Along each rail of a travelling stone saw runs a toothed rack on a ledge. I need the support that carries this ledge from the rail's side, one every 402 mm, 21 to a rail.

Datum: the rail's outer flank, at the height of the ledge's underside. The flank is flat from 89 to 241 mm below that. The ledge is 30 mm wide, centred 80 mm out, and continuous.

The machine's wheels pass close by. Their flanges reach 3 mm out and 60 mm down. The plates that hold them sweep from 28 to 53 mm out, down to 44.5 mm below. A guard passes 113 mm out. Cable arms lie 200 mm below.

The pinion pushes up to 14 kN along the rail, 101 mm from the flank and 40 mm above the datum. Wet slurry all round. 252 a year.

The support has to start on the flank, duck under the wheels and come up outside them. A hook cut from one plate does this with no bend or joint, so it is laser-cut from 20 mm S355 and painted.

- Its arm's upper edge lies 66 mm down, 6 mm under the wheel flanges.
- The upright begins 62 mm out, 9 mm clear of the sweeping plates, and ends at 104 mm, 9 mm inside the guard.
- Its 42 mm top takes the whole 30 mm ledge, which is welded along both faces of the plate.
- The lowest point is 185 mm down, above the cable arms.

The ledge spreads the push over several posts. If only four share it, each takes 3.5 kN. At its foot, 66 + 40 = 106 mm below the push, the 42 × 20 mm upright then bends with 3,500 × 106 / 2,800 = 133 MPa.

The model, in build123d:

```python
"""Rack post. Reaches under the wheel cheeks to the rack's ledge."""

from build123d import *

ADD = Mode.ADD


def span(size):
    return (-size / 2, size / 2) if isinstance(size, (int, float)) else tuple(sorted(size))


def prism(sketch, axis, size, mode=ADD):
    """Extrudes a sketch along an axis. The sketch is in (y, z) for X, (x, z) for Y and (x, y) for Z."""
    a, b = span(size)
    plane = {"X": Plane.YZ.offset(a), "Y": Plane.XZ.offset(-b), "Z": Plane.XY.offset(a)}[axis]
    extrude(plane * sketch, amount=b - a, dir=plane.z_dir, mode=mode)


def outline(points, r=0):
    with BuildSketch() as shape:
        add(Face(Wire.make_polygon(points)))
        if r:
            fillet(shape.vertices(), r)
    return shape.sketch


with BuildPart() as piece:
    prism(outline([(0, -185), (30, -185), (104, -110), (104, 0), (62, 0), (62, -66), (0, -66)]), "Y", 20)

result = piece.part
```
